The rotor of a small synchronous motor turns at 600-720 rpm on a fixed 2 mm steel pin. This part joins its magnet to the first gear mesh. Heights are from the magnet's mid-plane, positive away from the gears.

The ferrite ring is brittle: bore 16, outside 24, length 8.4, bore edges chamfered 0.5, with two opposite half-round keyways of radius 1 centred on the bore. It drives a 25-tooth wheel, module 0.6, shift -0.3, centred 10.5 mm away, between -12.95 and -11.75; that wheel floats 0.15 each way. On the way the part passes a 10 mm hole in a steel plate at -5.95 to -4.95. A neighbouring wheel comes within 4.38 mm of the axis.

Thrust washers, 5 mm across, face it at +3.25 and -13.15. The ratio is 2.5, and a blocked shaft puts 11 N mm on it. It runs greased, up to 90 °C, and we need 500,000 a year.

A ratio of 2.5 against 25 teeth means a 10-tooth pinion. I mould it in one piece with the hub, in PA6, which saves a joint. The magnet is glued on afterwards, because moulding pressure inside the ring could burst it.

The seat is 0.05 mm under the magnet's bore in radius, for glue. Two round keys carry the torque, and a cone at the gear end meets the bore's chamfer and stops the ring. A 1.2 mm rim on a 1.4 mm web keeps the wall even, so the seat shrinks evenly.

The neck is as thick as the pinion's tips, 3.78 mm in radius. It clears the neighbouring wheel by 0.6 mm and backs the teeth at one end. Its shoulder stays 0.35 mm from the driven wheel with both floats at their worst. The bore has 0.1 mm play on the pin, and each end 0.2 mm to its washer.

The part in build123d (millimetres):

```python
"""Rotor hub. Its origin is the middle of the magnet, which is glued on over two keys and down to a cone."""

from math import acos, cos, degrees, pi, radians, sin, tan
from build123d import *

SHEET = 0.8
CAN_H = 20.8
JOGGLE = 0.8  # the cover's outer face lies this far inside the can's rim
DIMPLE_H = 0.6
SHAFT_OUT = 16
BUSH_H = 4.5
PLATE_T = 1
DRAFT = 0.6
MAGNET_BORE = 8
MAGNET_H = 8.4
MAGNET_CHAMFER = 0.5
KEY_R = 1
HUB_RIM, HUB_WEB, GLUE = 1.2, 1.4, 0.05
PIN_D = 2
COLLAR_H = 0.8
WASHER_T = 0.3
GEAR_ROOM = 7.5
MESHES = (  # module, pinion teeth, wheel teeth, the wheel's faces above the cover
    (0.6, 10, 25, (0.5, 1.7)),
    (0.6, 12, 24, (2.3, 4.1)),
    (0.7, 13, 26, (4.7, 7.1)),
    (0.8, 11, 22, (0.5, 4.1)),
)
PRESSURE = radians(20)
SHIFT = 0.3
BACKLASH = 0.2
SLEEVE_D = 4.4
RUN_PLAY = 0.1
END_FLOAT = 0.15
ROTOR_FLOAT = 0.2
Z_COVER = SHAFT_OUT + BUSH_H
Z_RIM = Z_COVER - JOGGLE
Z_TOP = Z_RIM + CAN_H
Z_GEARS = Z_COVER + SHEET
Z_PLATE = Z_GEARS + GEAR_ROOM
Z_STEP = Z_PLATE + PLATE_T
Z_FLOOR = Z_TOP - SHEET
Z_COLLAR = Z_FLOOR - DIMPLE_H - COLLAR_H
Z_MAGNET = (Z_STEP + Z_FLOOR) / 2


def polar(r, angle):
    return r * cos(radians(angle)), r * sin(radians(angle))


def turned(*points):
    """A body of revolution about z from (radius, height) points."""
    with BuildPart() as body:
        with BuildSketch(Plane.XZ):
            with BuildLine():
                Polyline(*points, close=True)
            make_face()
        revolve(axis=Axis.Z)
    return body.part


def disc(d, z0, z1):
    return turned((0, z0), (d / 2, z0), (d / 2, z1), (0, z1))


def teeth(module, count, shift, z0, z1):
    """Involute spur teeth with round roots; one tooth points along x."""
    pitch = module * count / 2
    base, root, tip = pitch * cos(PRESSURE), pitch + (shift - 1.25) * module, pitch + (shift + 1) * module
    foot = max(base, root + 0.4 * module)
    at_base = (pi / 2 + 2 * shift * tan(PRESSURE) - BACKLASH / 2) / count + tan(PRESSURE) - PRESSURE
    radii = [foot + (tip - foot) * share for share in (0, 0.1, 0.3, 0.6, 1)]
    flank = [(r, degrees(at_base - tan(acos(base / r)) + acos(base / r))) for r in radii]
    step = 360 / count
    with BuildPart() as gear:
        with BuildSketch(Plane.XY.offset(z0)):
            with BuildLine():
                for a in (step * n for n in range(count)):
                    rising = Spline([polar(r, a - half) for r, half in flank])
                    falling = Spline([polar(r, a + half) for r, half in flank])
                    ThreePointArc(rising @ 1, polar(tip, a), falling @ 1)
                    ThreePointArc(falling @ 0, polar(root, a + step / 2), polar(foot, a + step - flank[0][1]))
            make_face()
        extrude(amount=z1 - z0)
    return gear.part


module, count, _, (_, high) = MESHES[0]
cover, end = Z_GEARS - Z_MAGNET, MAGNET_H / 2
shoulder, tip_r = cover + high + 2 * (ROTOR_FLOAT + END_FLOAT), module * (count / 2 + 1 + SHIFT)
seat, slope = MAGNET_BORE - GLUE, tan(radians(DRAFT))
with BuildPart() as hub:
    add(turned((0, -end), (MAGNET_BORE + MAGNET_CHAMFER, -end), (seat, MAGNET_CHAMFER + GLUE - end), (seat, end), (0, end)))
    with PolarLocations(MAGNET_BORE, 2):
        Cylinder(KEY_R - GLUE, MAGNET_H)
    for way in -1, 1:
        web, face, inside = way * HUB_WEB / 2, way * end, seat - HUB_RIM
        add(turned((0, web), (inside, web), (inside + abs(face - web) * slope, face), (0, face)), mode=Mode.SUBTRACT)
    add(turned((0, shoulder), (tip_r, shoulder), (tip_r - shoulder * slope, 0), (0, 0)))
    add(teeth(module, count, SHIFT, cover + WASHER_T + ROTOR_FLOAT, shoulder))
    add(disc(SLEEVE_D, 0, Z_COLLAR - WASHER_T - ROTOR_FLOAT - Z_MAGNET))
    Hole((PIN_D + RUN_PLAY) / 2)

result = hub.part
```
